We need the pivoting piece between a limit switch's spring rod and its plunger. Datum: the pivot point on the axis, z toward the rod's tip.

- Head: a conical seat of 34° half-angle that fits a sphere of 5 radius about the datum, inside a bore of 10.2. Its mouth stops a neck of 4.6 at 24° of tilt.
- Rubber cap: grips a 4.6 neck from z = 6.3 to 7.8.
- Rod spring: close wound, wire 1.1, inside diameter 3.6, starting at z = 8.8. It is forced on and must stay on. Its first free coil must not be spread.
- Plunger: a flat face at z = 0, pressed up by 2.4 N, with a gate mark up to 2.5 across at its centre. It must move 1.0 at about 13° of tilt, alike to every side, and no more than 1.9 at 24°.

The rod's moment reaches 0.1 N m. Greased; 200,000 a year.

The spherical seat asks for a dome and the plunger for a flat foot, so the head is half a sphere of 5 mm radius. A 0.5 mm edge radius puts the working rim at about 4.5 mm: 4.5 x sin 13° = 1.0 mm, the same all round. A dimple 3.6 mm across and 0.7 mm deep clears the gate mark, so that the foot sits flat.

The shape is a round head on a thin shank, which suits cold heading. Wire of the neck's 4.6 mm is extruded to 3.7 mm for the shank, and the head is upset in two blows, the second sinking the dimple. Nickel plating follows.

The shank is 0.1 mm over the spring's bore. Its 9 mm take eight coils, and the 5.2 mm at full diameter grip nearly five of them. At its root a rolled groove of 3.5 mm lets the last coil close in and lock. The final 2.2 mm tapers to 3.1 mm, which leaves the first free coil unspread. Bending at the groove is 100 N mm / 4.2 mm³ = 24 MPa.

CAD program (CadQuery, mm):

```python
"""Stem."""

import cadquery as cq

DOME_R = 5
DOME_EDGE = 0.5
DIMPLE_D, DIMPLE_L = 3.6, 0.7  # in the stem's foot, clear of the plunger's gate
NECK_D, NECK_L, STEP_L = 4.6, 7.8, 1  # the stem inside the head's mouth
ROD_WIRE = 1.1
SHANK_D, SHANK_L, LEAD_IN = 3.7, 9, 0.3  # the shank spreads the coils by 0.1
TAPER_L = 2 * ROD_WIRE  # the shank's end falls away, so that the first coil to bend is not spread
RING_D, RING_L = 3.5, 1.6  # a rolled groove that the last coil closes in
STEM_L = NECK_L + STEP_L + SHANK_L

dome = cq.Workplane("XY").sphere(DOME_R, angle1=0, angle2=90).faces("<Z").edges().fillet(DOME_EDGE)

post = (
    cq.Workplane("XZ")
    .polyline([
        (0, 0),
        (NECK_D / 2, 0),
        (NECK_D / 2, NECK_L),
        (SHANK_D / 2, NECK_L + STEP_L),
        (RING_D / 2, NECK_L + STEP_L),
        (RING_D / 2, NECK_L + STEP_L + RING_L),
        (SHANK_D / 2, NECK_L + STEP_L + RING_L),
        (SHANK_D / 2, STEM_L - TAPER_L),
        (SHANK_D / 2 - LEAD_IN, STEM_L),
        (0, STEM_L),
    ])
    .close()
    .revolve(360, (0, 0, 0), (0, 1, 0))
)

dimple = cq.Solid.makeCone(DIMPLE_D / 2, DIMPLE_D / 2 - DIMPLE_L, DIMPLE_L)

stem = dome.union(post).cut(cq.Workplane(obj=dimple))

result = stem
```
